This is the front length of a jet drone's body. It carries batteries, air-data points and a camera. Stations run x aft from the nose tip, y right, z up, in mm. Thirty are needed a year.

- At x 560 it takes the next length's bonded spigot: 12 long, its outline 5.15 inside the skin. The skin there is 180 wide, from z -35 to 157.
- An equipment tray lies on z 22, screwed at x 250, y ±26 and x 425, y ±40.
- A 0.46 kg trim weight is held through the tray by two M4 screws at x 240, y ±10. It comes out often.
- Packs 145 × 67 × 48 stand on the tray from x 256 and lift straight out.
- A pitot tube, 4 in diameter and 48 long, starts at the tip at z 60.
- A static port on each flank at x 524, z 52 takes a hose made for 4 mm nipples.
- A camera mount on top starts at x 92, its underside at z 96, and rises aft at 11°, with screws 30 and 93 along it. The video lead comes up through a 7 mm hole 74 along it.
- A satellite receiver, 84 × 24 × 14, is bonded to a pad outside the left flank. Its middle is at x 398, z 89, its inner face at y -76, and it rises aft at 15°.
- Packs and weight total 1.5 kg, at 6 g on landing.

The load is small, 1.5 × 6 × 9.81 = 88 N, but the shape curves both ways and carries many small fixings. Sintered PA12 makes them all in one piece, and 30 a year doesn't pay for moulds.

The wall is 2 mm. It thickens to 5 mm over the last 12 mm, where the spigot is bonded. The first 40 mm is solid, so the pitot tube sits in a 40 mm bore and 8 mm stands out inside for its hose.

Ribs 3 mm thick rise from the belly under the tray screws, with 8 mm posts for tapping screws. The trim weight comes out often, so its two posts are 11 mm and take M4 metal inserts. Each static port is a 2 mm hole through a 4 mm nipple printed inside the wall, which the hose pushes onto.

The top is cut away for about 250 mm over the packs, so they lift out without tools.

The model, in CadQuery:

```python
"""Nose section."""

import math
import cadquery as cq

sin = lambda degrees: math.sin(math.radians(degrees))
cos = lambda degrees: math.cos(math.radians(degrees))
SIDES = (1, -1)  # right, left
BODY = [  # x, half width, belly, crown, widest line, fullness above and below it
    (0, 3, 57, 63, 60, 2, 2), (40, 18, 42, 76, 58, 2, 2), (100, 35, 26, 94, 57, 2, 2), (210, 55, 5, 114, 54, 2, 2.1),
    (400, 78, -21, 141, 48, 2, 2.2), (560, 90, -35, 157, 44, 2, 2.3), (720, 98, -44, 165, 42, 2.1, 2.4),
    (900, 103, -53, 171, 45, 2.3, 2.5), (1080, 105, -59, 177, 52, 2.6, 2.6), (1240, 104, -63, 178, 56, 2.8, 2.7),
    (1400, 101, -66, 152, 38, 2.6, 2.7), (1550, 95, -67, 126, 22, 2.4, 2.6), (1700, 85, -66, 104, 13, 2.3, 2.5),
    (1870, 70, -62, 94, 10, 2.2, 2.3), (2040, 54, -46, 84, 10, 2.1, 2.1)]
FRONT_BAY = [(466, 165), (452, 135), (425, 98), (375, 69), (312, 68), (255, 88), (205, 120)]  # x and z of the edge
WALL = 2
GLUE = 0.15
FORE = 560
END = 2040
LAP = 12
SOCKET = 5
PILOT = 2.3
INSERT = (4, 5, 8)
NIPPLE = 6
HOSE_D = 4
NOSE_TRAY_Z = 22
NOSE_TRAY_SCREWS = [(250, 26), (425, 40)]
TRIM_X = 197
TRIM_SCREWS = [(240, 10), (240, -10)]
STATIC_PORT = (524, 52)
CAMERA_PAD = cq.Plane(cq.Location((92, 0, 96), (0, -11, 0)))
MOUNT_SCREWS = (30, 93)
MOUNT_HOLE = 74
COMPASS = cq.Plane(cq.Location((398, -76, 89), (0, -15, 0)))


def steps(a, b, count):
    return [a + (b - a) * k / count for k in range(count + 1)]


def along(rows, x):
    """The row at x, on curves that pass through the rows and never overshoot them."""
    k = min(max(sum(r[0] <= x for r in rows) - 1, 0), len(rows) - 2)
    rate = lambda j, i: (rows[j + 1][i] - rows[j][i]) / (rows[j + 1][0] - rows[j][0])

    def slope(j, i):
        p, q = rate(max(j - 1, 0), i), rate(min(j, len(rows) - 2), i)
        return 2 * p * q / (p + q) if p * q > 0 else 0

    h = rows[k + 1][0] - rows[k][0]
    t = (x - rows[k][0]) / h
    return (x, *((1 + 2 * t) * (1 - t) ** 2 * rows[k][i] + t * (1 - t) ** 2 * h * slope(k, i)
                 + t * t * (3 - 2 * t) * rows[k + 1][i] + t * t * (t - 1) * h * slope(k + 1, i) for i in range(1, len(rows[0]))))


def block(x0, x1, y0=-1100, y1=1100, z0=-400, z1=400):
    return cq.Workplane("XY", origin=(x0, y0, z0)).box(x1 - x0, y1 - y0, z1 - z0, centered=False)


def posts(plane, points, z0, z1, d):
    return cq.Workplane(plane).workplane(offset=z0).pushPoints(points).circle(d / 2).extrude(z1 - z0)


def ring(x, inset=0):
    """The body's outline at station x, so far under the skin."""
    _, half, belly, crown, mid, above, below = along(BODY, x)
    points = []
    for a in steps(-90, 90, 12):
        n, high = (above, crown - mid) if a > 0 else (below, mid - belly)
        r = (abs(cos(a)) ** n + abs(sin(a)) ** n) ** (-1 / n)
        points.append(((half - inset) * r * cos(a), mid + (high - inset) * r * sin(a)))
    pace = (half - inset) * math.pi / 12
    return cq.Wire.assembleEdges([
        cq.Edge.makeSpline([cq.Vector(x, s * y, z) for y, z in points[::s]],
                           tangents=[cq.Vector(0, s * pace, 0), cq.Vector(0, -s * pace, 0)],
                           parameters=list(range(13)), scale=False) for s in SIDES])


def hull(x0, x1, inset=0):
    """The body between two stations, so far under the skin."""
    stations = steps(x0, x1, round((x1 - x0) / 40))
    return cq.Workplane(obj=cq.Solid.makeLoft([ring(x, inset) for x in stations]))


def on_skin(x, z, inset=0):
    """A plane on the upper right skin, with its Z pointing out."""
    def point(x, z):
        _, half, _, crown, mid, n, _ = along(BODY, x)
        return cq.Vector(x, (half - inset) * (1 - ((z - mid) / (crown - mid - inset)) ** n) ** (1 / n), z)

    aft = point(x + 0.1, z) - point(x, z)
    return cq.Plane(point(x, z), aft, (point(x, z + 0.1) - point(x, z)).cross(aft))


def static_ports(z0, z1, d):
    return posts(on_skin(*STATIC_PORT), [(0, 0)], z0, z1, d).mirror("XZ", union=True)


tray_screws = [(x, s * y) for x, y in NOSE_TRAY_SCREWS for s in SIDES]
camera_screws = [(x, 0) for x in MOUNT_SCREWS]

room = hull(40, 600, WALL).cut(block(FORE - LAP, 610))
for x, y in NOSE_TRAY_SCREWS:
    room = room.cut(block(x - 1.5, x + 1.5, z1=NOSE_TRAY_Z - 1))
room = (
    room
    .cut(posts("XY", tray_screws, -50, NOSE_TRAY_Z, 8))
    .cut(block(TRIM_X + 5, TRIM_X + 8, z1=NOSE_TRAY_Z))
    .cut(posts("XY", TRIM_SCREWS, -50, NOSE_TRAY_Z, 11))
    .cut(posts(CAMERA_PAD, camera_screws, -13, 5, 8))
    .cut(static_ports(-WALL - NIPPLE, 0, HOSE_D))
)

socket = cq.Workplane(obj=cq.Solid.extrudeLinear(
    ring(FORE, SOCKET).translate(cq.Vector(-LAP - 1, 0, 0)), [], cq.Vector(LAP + 2, 0, 0)))

(x0, z0), (x1, z1) = FRONT_BAY[0], FRONT_BAY[-1]
front_bay = (
    cq.Workplane("XZ", origin=(0, 150, 0))
    .spline(FRONT_BAY)
    .lineTo(x1, z1 + 100)
    .lineTo(x0, z0 + 100)
    .close()
    .extrude(300)
)

piece = (
    hull(0, END)
    .intersect(block(-1, FORE))
    # pad for the satellite receiver
    .union(cq.Workplane(COMPASS).workplane(offset=-12).box(40, 14, 12, centered=False))
    .cut(room)
    .cut(socket)
    .cut(front_bay)
    # pitot tube
    .cut(cq.Workplane("YZ", origin=(-1, 0, BODY[0][4])).circle((4 + GLUE) / 2).extrude(46))
    .cut(posts(CAMERA_PAD, camera_screws, -14, 1, PILOT))
    .cut(posts(CAMERA_PAD, [(MOUNT_HOLE, 0)], -9, 1, 7))
    .cut(posts("XY", tray_screws, NOSE_TRAY_Z - 10, NOSE_TRAY_Z + 1, PILOT))
    .cut(posts("XY", TRIM_SCREWS, NOSE_TRAY_Z - INSERT[2], NOSE_TRAY_Z + 1, INSERT[1]))
    .cut(static_ports(-12, 1, 2))
)

result = piece
```
